Half of the white cover on a robot finger's first segment; a mirrored half closes it on the middle plane. The datum is the knuckle pivot, with z along the finger and x toward the gripping side. Inside is a metal bone 12 mm wide, reaching from x = −7.2 to 3.4, and to x = 9 at its 6.6 mm wide crank near the knuckle, with cross holes for M2 screws at (x, z) = (−4.2, 10) and (−2.6, 22.8). The next segment pivots at z = 28 and folds 88°, its cover's sides lying 7.85 to 9 mm from the middle plane. A 5.6 mm rod and its link work at x = 6.2 near the knuckle. A rubber pad, 8.5 × 10 mm, has a T-rib with a 4 mm stem and a 6.6 mm head, and can be pressed with about 55 N, or 92 N at the drive's peak. Neighbouring fingers have a pitch of 20 mm. Needed: 800 a year, with almost no money for tooling.

Without a tooling budget a mould is out, so I print the half in PA12 powder, outer face down, and paint it. It reaches 9 mm from the middle plane, which leaves 2 mm between fingers, and its wall is 1.2 mm.

Two bosses of 4.8 mm stand on the bone, with countersunk holes for M2 screws, so the thin wall isn't drawn in. The root is rounded at 8.6 mm about the knuckle. An opening 6.6 mm wide, shared by both halves, lets rod and link through up to z = 9.5.

The far end is a round cheek of 12.8 mm radius. A notch in its side, with its floor 7.4 mm from the middle plane, takes the next cover when it folds.

The pad lies in a 0.4 mm recess. The two halves form a 3.6 mm slot that squeezes its 4 mm stem by 10 %, so no glue is needed. The recess alone would leave 0.8 mm of wall behind the pad, which is too weak. At the peak each half takes 46 N, 2.6 mm from the recess's edge: 120 Nmm on a section of 8.7 × 0.8 mm is about 130 MPa, and printed PA12 breaks at about 48. Even 55 N gives 77 MPa. So the wall behind the recess is 2 mm thicker inward, from z = 12 to 21.7, with a pocket 7 mm wide and 5 mm long round the rib's head.

From 3.5 mm off the middle plane out to the side, this wall goes on inward as a leg to the bone's front. If it were only thicker, and only as far out as the bone's 6 mm, the 1.2 mm wall beyond would break next, at about 70 MPa. The leg ends at x = 3.5, 0.1 mm short of the bone, so that the half slides on. A press closes this gap and turns the 1.2 mm side by 0.1 / 4.9 = 0.02 rad; even if only 2 mm of the side bends, that is about 10 MPa at a modulus of 1700 MPa. A print can stray by about 0.2 mm, though: a leg that catches on the bone has to be filed, and one that comes out short leaves a gap of 0.3 mm, which puts about 31 MPa in the side, still under the 48. What overhangs the leg takes 32 N at 1.75 mm: 56 Nmm on the 4.7 × 2.8 mm left above and below the pocket is about 9 MPa.

The 0.8 mm that stays beside the slot is where I would test the 92 N first. Taken as a cantilever, it bears 9 N at 1.7 mm from the slot and 9 N at 0.85 mm of its own: 23 Nmm on 5 × 0.8 mm is about 43 MPa, close under the 48.

The part in build123d (millimetres):

```python
"""First shell left."""

import math
from collections import namedtuple
from functools import cache
from build123d import *

RECESS = 0.4
FIRST_L = 28
FRAME_W = 12
ROD_D = 5.6
Skin = namedtuple("Skin", "rows half rear_r front_r")
Cheek = namedtuple("Cheek", "centre r hood chin apex edge tilt window step")
SHELL_WALL, SHELL_GAP, ROOT_R, CHEEK_FOOT, CHEEK_FRONT, CHEEK_BEVEL = 1.2, 0.3, 8.6, 5.4, 8.5, 0.4
FIRST_SKIN = Skin([(-12, -9.8, 10.8), (42, -9.2, 10.8)], 9, 4, 3)
FIRST_CHEEK = Cheek((-3.5, -1), 12.8, 8, -6.3, (3.9, -9), -12.6, -3, 13.8, 0)
FIRST_SCREWS = [(-4.2, 10), (-2.6, 22.8)]
PAD_SIZE = (8.5, 10)
FIRST_PAD_Z = 16.8
KEY_SLOT = 3.6
KEY_T = 0.9
TIP_WALL = 0.8
KEY_INSET, KEY_BACK, KEY_TOE = 2, -7, 1.5  # where a rib ends: short of an inner pad's ends; at a tip pad's back, and along its ledge
FRAME_FRONT = 3.4
BACKING_T, BACKING_LOW, HEAD_POCKET = 2, 12, (5, 7)  # thicker wall behind the pad, and its pocket for the rib's head: along and across
LEG_Y, LEG_GAP = 3.5, 0.1  # from here outward the backing reaches to the bone, and rests on it when the pad is pressed
ACROSS = Rot(-90, 0, 0)


def outline(corners, plane=Plane.XZ):
    """Tangent lines round circles (x, y, radius), anticlockwise; a negative radius is an inside corner, 0 a sharp one."""
    runs = []
    for (x0, y0, r0), (x1, y1, r1) in zip(corners, corners[1:] + corners[:1]):
        a, b = Vector(x0, y0), Vector(x1, y1)
        out = (b - a).normalized().rotate(Axis.Z, -math.degrees(math.acos((r0 - r1) / (b - a).length)))
        runs.append((a + out * r0, b + out * r1))
    with BuildSketch(plane) as sketch:
        with BuildLine():
            for (a, b), (c, _) in zip(runs, runs[1:] + runs[:1]):
                Line(a, b)
                if (c - b).length > 1e-6:
                    TangentArc(b, c, tangent=b - a)
        make_face()
    return sketch.sketch


def window(x0, y0, x1, y1, plane=Plane.XZ, r=0):
    return outline([(x0 + r, y0 + r, r), (x1 - r, y0 + r, r), (x1 - r, y1 - r, r), (x0 + r, y1 - r, r)], plane)


def turned(*points):
    """Half section of a round piece, from (diameter, z) pairs."""
    with BuildSketch(Plane.XZ) as sketch:
        Polygon(*[(d / 2, z) for d, z in points], align=None)
    return sketch.sketch


def ring(*points):
    with BuildPart() as part:
        revolve(turned(*points), Axis.Z)
    return part.part


def discs(spots, d, plane=Plane.XZ):
    with BuildSketch(plane) as sketch:
        with Locations(*spots):
            Circle(d / 2)
    return sketch.sketch


def side(y):
    """The x-z plane at y; it faces -y."""
    return Plane.XZ.offset(-y)


def skin_at(skin, z):
    (z0, back0, front0), (z1, back1, front1) = skin.rows
    t = (z - z0) / (z1 - z0)
    return back0 + t * (back1 - back0), front0 + t * (front1 - front0)


def skin_section(skin, z, inset=0.0):
    (back, front), half, rear_r, front_r = skin_at(skin, z), *skin[1:]
    return outline([(back + rear_r, rear_r - half, rear_r - inset), (front - front_r, front_r - half, front_r - inset),
                    (front - front_r, half - front_r, front_r - inset), (back + rear_r, half - rear_r, rear_r - inset)], Plane.XY.offset(z))


def pad_seat(skin, z):
    """Floor of an inner pad's recess; its z points out of the shell."""
    slope = math.degrees(math.atan(skin_at(skin, z + 1)[1] - skin_at(skin, z)[1]))
    return Pos(skin_at(skin, z)[1], 0, z) * Rot(0, 90 + slope, 0) * Pos(0, 0, -RECESS)


def cheek_outline(cheek, place, grow=0.0):
    """Side view of a shell's far end: round cheek and hood."""
    with BuildSketch(Plane.XZ) as sketch:
        with Locations(place):
            with Locations(cheek.centre):
                Circle(cheek.r + grow)
            with Locations((0, cheek.hood + grow)):
                Rectangle(20, 20, align=Align.MAX)
    return sketch.sketch


def cheek_trim(skin, cheek, length):
    """What comes off a cheek: the bevel round its rim, and on the thumb the step down to the hood."""
    (low, *_), (high, *_) = skin.rows
    x, z, d = cheek.centre[0], cheek.centre[1] + length, 2 * cheek.r
    with BuildPart() as trim:
        if cheek.step:
            extrude(window(-20, z, x, high), skin.half + 1, both=True)
            extrude(discs([(x, z)], d), skin.half + 1, both=True, mode=Mode.SUBTRACT)
            loft([skin_section(skin, end, cheek.step) for end in (low, high + 1)], ruled=True, mode=Mode.SUBTRACT)
        with Locations(Pos(x, skin.half, z) * ACROSS):
            add(ring((d - 6 * CHEEK_BEVEL, CHEEK_BEVEL), (d + 1.5 * CHEEK_BEVEL, -1.5 * CHEEK_BEVEL), (d + 1.5 * CHEEK_BEVEL, CHEEK_BEVEL)))
        extrude(window(-20, low - 1, 20, length + 1.5), skin.half + 1, both=True, mode=Mode.SUBTRACT)
    return trim.part


def under_pad(edge, inset=0.0):
    """Side view of a tip shell, up to the edge of its pad."""
    curve = Edge.make_spline(edge)
    points = [Vector(p) + curve.tangent_at(Vector(p)).rotate(Axis.Z, 90) * inset for p in edge]
    step = points[0] - Vector(0, inset)
    with BuildSketch(Plane.XZ) as sketch:
        with BuildLine():
            Spline(*points)
            Polyline(points[-1], (-16, -1), (14, -1), (14, step.Y + 2.2), *([step] if inset else []), points[0])
        make_face()
    return sketch.sketch


def key_reach(edge, grow=0.0):
    return window(KEY_BACK - grow, edge[0][1] - TIP_WALL - KEY_T - 0.8, edge[0][0] + KEY_TOE + grow, 40)


def digit_shell(skin, screws, root=None, length=0, cheek=None, edge=None, pad=None, frame_w=FRAME_W):
    """The +y half. root: the cheek that it follows; cheek or edge: how it ends; pad: z and size of its inner pad."""
    (low, *_), (high, *_) = skin.rows
    inner, clear = skin.half - SHELL_WALL, FRAME_W / 2 + 0.4
    with BuildPart() as room:
        loft([skin_section(skin, z, SHELL_WALL) for z in (low - 1, high + 1)], ruled=True)
        extrude(discs(screws, 4.8, side(frame_w / 2)), -skin.half, mode=Mode.SUBTRACT)
        if cheek:  # liner behind the notch
            extrude(window(cheek.apex[0] - 2, length + min(cheek.edge, cheek.apex[1] - 2), 20, length + 4.5, side(inner - 1.4)), -3, mode=Mode.SUBTRACT)
            wall, leg = skin_at(skin, length)[1] - SHELL_WALL - BACKING_T, FRAME_FRONT + LEG_GAP  # backing of the pad, with its leg
            extrude(outline([(leg, LEG_Y, 0), (wall, LEG_Y, 0), (wall, -1, 0), (20, -1, 0), (20, skin.half, 0), (leg, skin.half, 0)], Plane.XY.offset(BACKING_LOW)),
                    length + cheek.chin - BACKING_LOW, mode=Mode.SUBTRACT)
        else:
            extrude(under_pad(edge, TIP_WALL), skin.half, both=True, mode=Mode.INTERSECT)
    with BuildPart() as view:
        if cheek:
            extrude(cheek_outline(cheek, Pos(0, length)), 12, dir=(0, 1, 0))
            extrude(window(-20, low - 1, 20, length + 1.5), 12, dir=(0, 1, 0))
        else:
            extrude(under_pad(edge), 12, dir=(0, 1, 0))
    with BuildPart() as shell:
        loft([skin_section(skin, z) for z in (low, high)], ruled=True)
        add(view.part, mode=Mode.INTERSECT)
        add(room.part, mode=Mode.SUBTRACT)
        if root:
            extrude(cheek_outline(root, Rot(0, 0, root.tilt), SHELL_GAP), 12, both=True, mode=Mode.SUBTRACT)
            extrude(outline([(-20, -5, 0), (20, -5, 0), (20, root.window, 0), (CHEEK_FRONT + 1, root.window - 1, 1), (CHEEK_FRONT, CHEEK_FOOT, 0), (0, CHEEK_FOOT, 0)]),
                    12, both=True, mode=Mode.SUBTRACT)
            extrude(window(4, 0, 20, root.window), inner + 0.05, both=True, mode=Mode.SUBTRACT)
        if cheek:
            with BuildSketch(side(inner - 0.4)):  # notch that the next shell folds into
                with Locations((0, length)):
                    add(outline([(0, 0, 0), (*cheek.apex, 0.9), (20, cheek.edge, 0), (20, 1.6, 0), (0, 1.6, 0)], Plane.XY))
                    Circle(cheek.r - math.hypot(*cheek.centre) - 0.05, mode=Mode.SUBTRACT)
            extrude(amount=-3, mode=Mode.SUBTRACT)
            add(cheek_trim(skin, cheek, length), mode=Mode.SUBTRACT)
            extrude(window(4, length + cheek.chin, 20, high), max(clear, inner - 1.4) + 0.05, both=True, mode=Mode.SUBTRACT)
            (z, (along, wide)) = pad
            extrude(window(-along / 2 - 0.1, -wide / 2 - 0.1, along / 2 + 0.1, wide / 2 + 0.1, Plane(pad_seat(skin, z)), 2), 2, mode=Mode.SUBTRACT)
            with Locations(pad_seat(skin, z)):
                Box(along - 2 * KEY_INSET + 0.1, KEY_SLOT, 4, mode=Mode.SUBTRACT)
            with Locations(pad_seat(skin, z) * Pos(0, 0, RECESS - SHELL_WALL)):  # pocket round the rib's head, right through the backing
                Box(*HEAD_POCKET, BACKING_T + 1, align=(Align.CENTER, Align.CENTER, Align.MAX), mode=Mode.SUBTRACT)
        else:
            extrude(key_reach(edge, 0.05), KEY_SLOT / 2, both=True, mode=Mode.SUBTRACT)
        with Locations(*[Pos(x, skin.half, z) * Rot(-90, 0, 0) for x, z in screws]):
            CounterSinkHole(1.1, 2.2, 6, counter_sink_angle=90)
    return shell.part


@cache
def make_first_shell_left():
    with BuildPart() as shell:
        add(digit_shell(FIRST_SKIN, FIRST_SCREWS, None, FIRST_L, FIRST_CHEEK, pad=(FIRST_PAD_Z, PAD_SIZE)))
        extrude(outline([(0, 0, ROOT_R), (8, 0.5, 3), (8, 50, 3), (-9, 50, 1), (-9, -3.4, 1)]), 12, both=True, mode=Mode.INTERSECT)
        extrude(window(0, -ROOT_R, 20, -0.5), FRAME_W / 2 + 0.4, both=True, mode=Mode.SUBTRACT)
        extrude(window(-ROD_D / 2 - 0.5, -5, ROD_D / 2 + 0.5, 9.5, Plane.YZ.offset(5), 1.5), 10, mode=Mode.SUBTRACT)  # way for rod and drag link
    return shell.part


result = make_first_shell_left()
```
